A welding robot's floor track has two rails, and this member carries one of them over three sleepers, 80 wide, centred at 0, 970 and 1,940 mm; two outriggers support its outer half at 90 and 1,595. On top, 140 above the sleepers, a 40 mm bar is welded along the centreline; drills and taps for its M5 rail screws (every 60, from 45 to 1,725) and M6 stop screws (12 either side, at -31, 11, 1,759 and 1,801) break through underneath, an 8 mm gauge pin enters at 785, 33 inward, and M5 switch screws at 170 and 730, 36 outward. A rack ledge, welded to the inner side 50 from the centreline, pulls lengthwise with up to 3 kN, and 2 kN midway between sleepers may bend the member by 0.05 mm at most; 240 alike a year, though half carry no ledge, for a dry workshop.

Sag decides the section. A steel box of 100 x 140 with a 6 mm wall has a second moment of about 7.2 million mm⁴, so 2 kN at mid-span bends it 2,000 × 970³ / (48 × 210,000 × 7.2×10⁶) = 0.025 mm, half of what is allowed. It weighs about 43 kg; a solid bar of that size would weigh over 220. The flat sides, 50 from the centreline, take the ledge's weld directly.

S235 box section welds well and only needs sawing. But 140 x 100 isn't a usual stock size, as the lists step from 140 x 80 to 150 x 100, so it must be rolled to order: 240 a year take about 490 m, or 10 t. At 2,030 long it passes the outer sleepers' centres by 45, so each sleeper lies wholly under it.

The top wall has 9 mm holes under every rail and stop screw, drilled in a jig, so that drill and tap run out freely and the threads stay in the bar above. The gauge pin gets an 8 mm hole. The two M5 switch threads are cut in the 6 mm wall itself.

CAD program (build123d, mm):

```python
"""Track beam. y = 0 lies 660 past the first sleeper's centre, where the brief counts from; x points outward on the beam with the ledge, and z up from the sleepers' tops."""

import math
from dataclasses import dataclass
from build123d import *

TRAVEL = (-360, 960)  # of the carriage
PITCH = {3: 0.5, 4: 0.7, 5: 0.8, 6: 1, 8: 1.25, 10: 1.5, 12: 1.75, 16: 2}
TAP_DRILL = {3: 2.5, 4: 3.3, 5: 4.2, 6: 5, 8: 6.8, 10: 8.5, 12: 10.2, 16: 14}
CLEARANCE = {3: 3.4, 4: 4.5, 5: 5.5, 6: 6.6, 8: 9, 10: 11, 16: 18}
COUNTERBORE = {3: 6.5, 4: 8, 5: 10, 6: 11, 8: 15, 10: 18, 16: 32}


def level(z):
    """Sketches in x, y; looks up."""
    return Plane.XY.offset(z)


def side(y):
    """Sketches in x, z; looks along -y."""
    return Plane.XZ.offset(-y)


def grid(us, vs):
    return [(u, v) for u in us for v in vs]


def around(centres, points):
    return [(u + x, v + y) for u, v in centres for x, y in points]


def outline(corners):
    """A face through corners (u, v) or (u, v, radius)."""
    ends = []
    for before, here, after in zip(corners[-1:] + corners[:-1], corners, corners[1:] + corners[:1]):
        p = Vector(here[:2])
        a, b = (Vector(before[:2]) - p).normalized(), (Vector(after[:2]) - p).normalized()
        r, half = here[2] if len(here) > 2 else 0, math.radians(a.get_angle(b)) / 2
        ends.append((p + a * r / math.tan(half), p + (a + b).normalized() * (r / math.sin(half) - r), p + b * r / math.tan(half)) if r else (p,))
    edges = []
    for corner, following in zip(ends, ends[1:] + ends[:1]):
        if len(corner) == 3:
            edges.append(Edge.make_three_point_arc(*corner))
        if (following[0] - corner[-1]).length > 1e-6:
            edges.append(Edge.make_line(corner[-1], following[0]))
    face = Face(Wire(edges))
    return face if face.normal_at().Z > 0 else outline(corners[::-1])


def rect(u0, u1, v0, v1, r=0):
    return outline([(u0, v0, r), (u1, v0, r), (u1, v1, r), (u0, v1, r)])


def pad(plane, sketch, amount, mode=Mode.ADD):
    extrude(plane * sketch, amount, dir=plane.z_dir, mode=mode)


def cut(plane, sketch, amount):
    pad(plane, sketch, amount, Mode.SUBTRACT)


@dataclass(frozen=True)
class Holes:
    """Like holes in one face. way: 1 if the face looks along the plane's normal, else -1. sink: depth of the counterbore; seat: its diameter under a washer."""
    plane: Plane
    points: list
    kind: str  # tap, tap through, clear, drill, ream or mark
    size: float
    depth: float
    way: int = 1
    sink: float = 0
    seat: float = 0

    def at(self, down=0):
        return [self.plane.location * Pos(*p) * Rot(0 if self.way > 0 else 180, 0, 0) * Pos(0, 0, -down) for p in self.points]

    def steps(self):
        """Diameter and depth of each step, from the mouth inward."""
        mouth = [(self.seat or COUNTERBORE[self.size], self.sink)] if self.sink else []
        if self.kind == "tap":
            return mouth + [(self.size, self.depth), (TAP_DRILL[self.size], self.depth + 3 * PITCH[self.size])]
        return mouth + [(CLEARANCE[self.size] if self.kind == "clear" else self.size, self.depth)]


def drill(*sets):
    for holes in sets:
        profile, top = [(0, 0)], 0
        for d, depth in holes.steps():
            profile, top = profile + [(d / 2, -top), (d / 2, -depth)], depth
        tool = Solid.revolve(Plane.XZ * outline(profile + [(0, -top)]), 360, Axis.Z)
        add([at * tool for at in holes.at()], mode=Mode.SUBTRACT)


GAUGE = 390
TRACK_SPAN = (-705, 1325)
BEAM_W, BEAM_H, BEAM_WALL, BEAM_R = 100, 140, 6, 9
RAIL_SEAT = 10
RAIL_SPAN = (-635, 1085)
RAIL_H = 17.5
RAIL_HOLES = Holes(level(RAIL_H), [(0, y) for y in range(RAIL_SPAN[0] + 20, RAIL_SPAN[1], 60)], "clear", 5, RAIL_H, sink=8.5)
SADDLE_SPAN = (-250, 100)
STOP_L = 60
STOP_H = 54
BUFFER_L = 30
STOPS_Y = (SADDLE_SPAN[0] + TRAVEL[0] - BUFFER_L - STOP_L / 2, SADDLE_SPAN[1] + TRAVEL[1] + BUFFER_L + STOP_L / 2)
STOP_HOLES = Holes(level(STOP_H), grid((-12, 12), (-21, 21)), "clear", 6, STOP_H, sink=18)
RAIL_THREADS = [Holes(level(RAIL_SEAT), RAIL_HOLES.points, "tap through", 5, RAIL_SEAT),
                Holes(level(RAIL_SEAT), around(grid([0], STOPS_Y), STOP_HOLES.points), "tap through", 6, RAIL_SEAT)]
BEAM_HOLES = [Holes(level(BEAM_H), holes.points, "drill", 9, BEAM_WALL) for holes in RAIL_THREADS]  # room for drill and tap
BEAM_THREADS = Holes(level(BEAM_H), grid([36], (-490, 70)), "tap through", 5, BEAM_WALL)  # for optional limit switches
DECK_PLATE = 25
DECK_T = 22
DECK_EDGE = DECK_PLATE - DECK_T  # the carriage's deck plate is milled 3 lower in its middle
DECK_FIXTURE = Holes(level(DECK_EDGE), grid((-162, 162), (125, 380)), "drill", 8, DECK_PLATE)  # for the milling fixture
TRACK_HOME = Holes(level(BEAM_H), around([(-GAUGE / 2, 0)], DECK_FIXTURE.points[2:3]), "drill", 8, BEAM_WALL)  # takes a gauge pin through the deck at zero

with BuildPart() as part:
    pad(side(TRACK_SPAN[1]), rect(-BEAM_W / 2, BEAM_W / 2, 0, BEAM_H, BEAM_R), TRACK_SPAN[1] - TRACK_SPAN[0])
    cut(side(TRACK_SPAN[1]), rect(BEAM_WALL - BEAM_W / 2, BEAM_W / 2 - BEAM_WALL, BEAM_WALL, BEAM_H - BEAM_WALL, BEAM_R - BEAM_WALL),
        TRACK_SPAN[1] - TRACK_SPAN[0])
    drill(*BEAM_HOLES, TRACK_HOME, BEAM_THREADS)

result = part.part
```
